- Spreads the light of an LED ring, so that shiny workpieces don't show single LEDs to the inspection camera in its middle.
- The ring light is 108 mm outside and 66 mm inside, draws 6 W, and has three 3.4 mm through holes on a 98 mm circle at 60°, 180° and 300°. The same screws may pass through both; their heads are 5.5 mm across.
- The camera looks through the 66 mm hole, which must stay clear.
- The shroud round the light is 113 mm wide inside.
- Indoors, up to 40 °C, wiped clean now and then.
- 400 a year.

Opal acrylic scatters light evenly all through its thickness, so a flat ring needs no surface treatment. The lamp's 6 W spread over about 57 cm², 0.1 W/cm², which is mild for acrylic. I cut it from 2 mm sheet; a moulded part would need a tool for the same shape.

The outside is 110 mm. That covers the light's rim by 1 mm and leaves 1.5 mm to the shroud, so the ring drops in without scraping. The bore matches the light's 66 mm and takes nothing from the camera's view.

Three 3.4 mm holes let the lamp's own screws hold it. They keep 4.3 mm of acrylic to the edge, and their play lets the sheet expand.

CAD program (FreeCAD, mm):

```python
"""Diffuser."""

import math

import FreeCAD as App
import Part
from FreeCAD import Vector

CLEAR = {2: 2.4, 2.5: 2.9, 3: 3.4, 4: 4.5, 5: 5.5, 6: 6.6, 8: 9}
THIRDS = (60, 180, 300)
LIGHT = (108, 66, 12)
LIGHT_CIRCLE = 98
DIFFUSER = 2


def around(d, angles):
    return [(d / 2 * math.cos(math.radians(a)), d / 2 * math.sin(math.radians(a))) for a in angles]


diffuser = Part.makeCylinder(LIGHT[0] / 2 + 1, DIFFUSER)
diffuser = diffuser.cut(Part.makeCylinder(LIGHT[1] / 2, DIFFUSER))
for x, y in around(LIGHT_CIRCLE, THIRDS):
    diffuser = diffuser.cut(Part.makeCylinder(CLEAR[3] / 2, DIFFUSER, Vector(x, y, 0)))

result = diffuser
Part.show(result)
```
